A hand-turned shaft raises and lowers a cart's drive wheels. It must turn through 200° and stop hard at both ends. One of these parts stands on the outside of each steel bracket wall, round the shaft.

- The Ø18 shaft runs in a Ø20 bush, which stands 3.3 mm out of the wall.
- A Ø8 pin crosses the shaft's axis and sticks out on one side, to a radius of 23 mm. Its centre is 7.7 mm from the wall.
- The nearest pivot heads begin 28 mm from the shaft's axis.
- An operator may lean on the lever at the stop: 120 N at 300 mm. Assume that one part takes it all.
- 600 a year; painted with the bracket.

A pin that may turn 200° leaves 160° for the stop, so the part is a 160° sector of a ring. Its two straight edges are set 4 mm off lines through the shaft's axis. The 8 mm pin therefore lies flat along an edge, and doesn't strike a corner.

The ring is Ø45 outside, inside the 28 mm radius that is free. Its Ø22 hole clears the bush by 1 mm all round. Measured along the pin from the shaft's axis, the edge bears from 10.2 to 22.1 mm, so 36 N·m gives about 36 / 0.0162 = 2.2 kN.

Thickness follows from the pin: its centre is 7.7 mm off the wall, and 9.53 mm plate reaches 1.8 mm past it. Thinner plate that ended short of the centre would let the pin ride over the edge. The whole outline is flat, so S235 is laser-cut and welded on, with no machining.

CAD program (CadQuery, mm):

```python
"""Stop plate."""

import math
import cadquery as cq

T_LINK = 9.53
LIFTER_BUSH_D = 20
LIFTER_SWING = 200
LIFTER_PIN_D = 8
STOP_PLATE_D = 45


def polar(r, degrees, about=(0, 0)):
    return about[0] + r * math.cos(math.radians(degrees)), about[1] + r * math.sin(math.radians(degrees))


half = (360 - LIFTER_SWING) / 2
apex = (LIFTER_PIN_D / 2 / math.sin(math.radians(half)), 0)
wedge = (
    cq.Workplane("XY")
    .polyline([apex, *[polar(STOP_PLATE_D, turn, apex) for turn in (-half, 0, half)]])
    .close()
    .extrude(T_LINK)
)
plate = (
    cq.Workplane("XY")
    .circle(STOP_PLATE_D / 2)
    .circle(LIFTER_BUSH_D / 2 + 1)
    .extrude(T_LINK)
    .intersect(wedge)
)

result = plate
```
